The operator draws a tape magazine out of a rack unit by this piece, which also closes the opening in front of it. With distances taken left from the unit's centreline, y back from the magazine's front edge and z up from the underside, the magazine's deck lies at z 18.5 and takes two 2.9 mm tapping screws from above at 143 and 183, y 7. The centre panel ends at 100.6, an ear cap begins at 223.8, the steel ear behind it curves forward from 220 at y 2 to 224 at y −2, the unit is 43.6 mm high, and the face should lie flush with the centre panel at y −20, with nothing sticking out. A tug on a locked magazine reaches 150 N. It is an indoor part that hands touch daily, and 4,000 are made a year.

Nothing may stick out, so the handle is a pocket, 82 x 18 mm and 16 mm deep, in a hollow PC-ABS moulding with 2 mm walls. A window in the pocket's roof lets fingers hook up behind the face. The lip they pull on is about 66 mm long, 2 mm thick and 8 mm high: 150 N at its free edge gives 150 x 8 / (66 x 2² / 6) = 27 MPa, about half of what PC-ABS stands.

The pull then goes into a tongue, 78 mm wide and 2.5 mm thick, that lies on the deck under the two screws. Fingers pull about 13 mm above it, which would bend its root to some 24 MPa on its own, so four gussets tie it to the pocket's back.

The sides taper toward the face, and the piece starts 0.8 mm from the centre panel. The window's edges lean 3.5 degrees, because mould steel shuts on steel there. The lip's rear edge, which the fingers pull on, has a radius of 0.5 mm: a square one would lie on that joint, where flash forms, and a tug of 150 N would press the fingers onto it. The window's steel forms the radius, so the joint, with any flash, lies 0.5 mm further forward on the lip's underside. The window reaches far enough below the lip to leave that steel about 0.6 mm thick at its tip.

The part in FreeCAD (millimetres):

```python
"""Left front.

Drawn with y up from the unit's underside and z toward the operator; z = 0 is the
piece's back rim, 1 mm in front of the magazine's edge. It is drawn at +x, and the
last line mirrors it to the left, at -x.
"""

import math

import FreeCAD as App
import Part
from FreeCAD import Vector

WALL = 2
CORNER_R = WALL / 2
SHUT_OFF = 3.5
LIP_R = 0.5  # on the lip's rear edge, which the fingers pull on
FACE = 20
FRONT_GAP, FRONT_BACK, FRONT_FACE = 1, (101.4, 220.6, 1.8, 43), (104.4, 220.2, 2.2, 40.2)
POCKET_X, POCKET_Z, POCKET_W, POCKET_H, POCKET_FLOOR = 163, 21.2, 82, 18, 3
TONGUE_W, TONGUE_T, TONGUE_L, TONGUE_Y, GUSSETS = 78, 2.5, 15, 7, (-37, -12, 12, 37)
TONGUE_SCREWS = (POCKET_X - 20, POCKET_X + 20)
DECK = 18.5


def window(x, y, z, w, h, r=0):
    corners = ((1, 1), (-1, 1), (-1, -1), (1, -1))
    points = [Vector(x + i * (w / 2 - r), y + j * (h / 2 - r), z) for i, j in corners]
    if not r:
        return Part.makePolygon(points + points[:1])
    arcs = [
        Part.makeCircle(r, centre, Vector(0, 0, 1), 90 * n, 90 * n + 90)
        for n, centre in enumerate(points)
    ]
    edges = []
    for arc, following in zip(arcs, arcs[1:] + arcs[:1]):
        edges += [arc, Part.makeLine(arc.Vertexes[-1].Point, following.Vertexes[0].Point)]
    return Part.Wire(edges)


def prism(x, y, w, h, r, z0, z1, draft):
    """The window at level z0, carried to z1; it narrows by the draft on the way."""
    inset = abs(z1 - z0) * math.tan(math.radians(draft))
    end_r = r - inset if r else 0
    return Part.makeLoft(
        [
            window(x, y, z0, w, h, r),
            window(x, y, z1, w - 2 * inset, h - 2 * inset, end_r),
        ],
        True,
        True,
    )


def fillet_within(shape, r, low, high):
    """Rounds the edges whose centres lie in the box from low to high."""
    box = App.BoundBox(*low, *high)
    return shape.makeFillet(r, [e for e in shape.Edges if box.isInside(e.CenterOfMass)])


def front_body(wall):
    def section(box, z):
        x0, x1, y0, y1 = box
        return window((x0 + x1) / 2, (y0 + y1) / 2, z, x1 - x0 - 2 * wall, y1 - y0 - 2 * wall, 1.2)

    return Part.makeLoft(
        [section(FRONT_BACK, 0), section(FRONT_FACE, FACE - FRONT_GAP - wall)], True, True
    )


def front_pocket():
    room = prism(POCKET_X, POCKET_Z, POCKET_W, POCKET_H, 2.5, FACE - FRONT_GAP, POCKET_FLOOR, 1.5)
    floor = min(room.Faces, key=lambda f: f.CenterOfMass.z)
    return room.makeFillet(CORNER_R, floor.Edges)


def finger_room():
    """The window in the pocket's roof where fingers hook behind the lip, whose rear edge it rounds."""
    lip, back = POCKET_Z + POCKET_H / 2, FACE - FRONT_GAP - WALL
    room = prism(POCKET_X, lip + 1.65, 68, 6.7, 1.2, 0, back + 2 * LIP_R, SHUT_OFF)
    # The lip, which the window leaves standing; 0.05 allows for the draft of the pocket's roof
    bar = Part.makeBox(POCKET_W, 10, WALL, Vector(POCKET_X - POCKET_W / 2, lip - 0.05, back))
    bar = fillet_within(
        bar,
        LIP_R,
        (POCKET_X - 1, lip - 0.15, back - 0.1),
        (POCKET_X + 1, lip + 0.05, back + 0.1),
    )
    return room.cut(bar)


def gusset(x):
    """Leads the pull on the handle into the tongue."""
    back, foot, top = WALL - POCKET_FLOOR, DECK + TONGUE_T, POCKET_Z + POCKET_H / 2 - 2
    y0, y1 = back - 0.5, TONGUE_L - 1
    outline = [(1, top), (y1, foot + 1), (y1, top), (1, top)]
    bevel = Part.Face(Part.makePolygon([Vector(x - 1, y, z) for y, z in outline]))
    bevel = bevel.extrude(Vector(2, 0, 0))
    rib = prism(x, (y0 + y1) / 2, 1.6, y1 - y0, 0, foot, top, 0.5).cut(bevel)
    return rib.rotated(Vector(0, 0, 0), Vector(1, 0, 0), -90)


top = FACE - FRONT_GAP
body = front_body(0)
face = max(body.Faces, key=lambda f: f.CenterOfMass.z)
body = body.makeFillet(0.7, face.Edges).cut(front_body(WALL))

# The pocket, with its walls standing in the hollow body
body = body.fuse(
    prism(
        POCKET_X, POCKET_Z, POCKET_W + 2 * WALL, POCKET_H + 2 * WALL, 4.5,
        top - WALL, POCKET_FLOOR - WALL, 1.5,
    )
)
body = fillet_within(body, CORNER_R, (100, 0, top - WALL - 0.1), (222, 44, top - WALL + 0.1))
body = body.cut(front_pocket())
body = fillet_within(
    body,
    0.8,
    (POCKET_X - POCKET_W / 2 - 1, POCKET_Z - POCKET_H / 2 - 1, top - 0.1),
    (POCKET_X + POCKET_W / 2 + 1, POCKET_Z + POCKET_H / 2 + 1, top + 0.1),
)
body = body.cut(finger_room())

# The tongue, with its gussets and screw holes
root = POCKET_FLOOR - WALL
body = body.fuse(
    Part.makeBox(
        TONGUE_W, TONGUE_T, TONGUE_L + root, Vector(POCKET_X - TONGUE_W / 2, DECK, -TONGUE_L)
    )
)
body = fillet_within(
    body,
    CORNER_R,
    (POCKET_X - TONGUE_W / 2 - 0.5, DECK - 0.5, root - 0.1),
    (POCKET_X + TONGUE_W / 2 + 0.5, DECK + TONGUE_T + 0.5, root + 0.1),
)
for x in GUSSETS:
    body = body.fuse(gusset(POCKET_X + x))
for x in TONGUE_SCREWS:
    body = body.cut(
        Part.makeCylinder(
            3.2 / 2, TONGUE_T, Vector(x, DECK, -TONGUE_Y - FRONT_GAP), Vector(0, 1, 0)
        )
    )

result = body.removeSplitter().mirror(Vector(0, 0, 0), Vector(1, 0, 0))
Part.show(result)
```
